In a forklift mast, a leaf chain (ISO 4347 LH1034, up to 15 mm deep) turns through 180° over this wheel, and its two falls hang 110 mm apart between centres. Together they load the wheel with 15 kN, at under 10 turns a minute. It runs on two sealed double-row bearings 3205, 25 by 52 by 20.6 mm, each with a static rating of 15 kN, on a fixed 25 mm pin. The lugs that hold the pin are 49.6 mm apart, with a 1.9 mm spacer inside each. A flat plate lies 66 mm above the pin's axis. The chain must not leave the wheel, even when slack. Make 240 a year.

Half the distance between the falls, less half the chain's depth, gives a tread radius of about 48 mm. The wheel is turned from quenched and tempered 42CrMo4 bar, because the chain's plate edges run directly on the tread. It is done in two chuckings, and the chain track is plunged 22 mm wide.

The flanges rise 10 mm to a 58 mm radius, 8 mm below the plate overhead. The chain's back runs at 62 to 63 mm, so it has at most 4 mm to rise before it meets that plate, and can't climb over a flange.

Each side has a bearing seat bored to 51.98 mm for a press fit, 20.6 mm deep. A shoulder of 3.8 mm remains between them and sets the bearings apart. The total width of 45 mm leaves 0.8 mm of play between the spacers. Two bearings give a static safety of 2 at 15 kN.

The model, in CadQuery:

```python
"""Sheave."""

import cadquery as cq

T2 = 1.9
lead_in = 0.5
tight = 0.04
sheave_bearing_w = 20.6
chain_d = 14
chain_r = 55
sheave_w = 2 * (sheave_bearing_w + T2)
sheave_track = 22

tread, half, seat = chain_r - chain_d / 2, sheave_w / 2, (52 - tight / 2) / 2
side = [
    (tread, sheave_track / 2),
    (tread + 10, sheave_track / 2),
    (tread + 10, half - 1),
    (tread + 9, half),
    (seat + lead_in, half),
    (seat, half - lead_in),
    (seat, half - sheave_bearing_w),
    (23, half - sheave_bearing_w),
]

result = (
    cq.Workplane("XZ")
    .polyline([*side, *[(r, -z) for r, z in reversed(side)]])
    .close()
    .revolve(360, (0, 0), (0, 1))
)
```
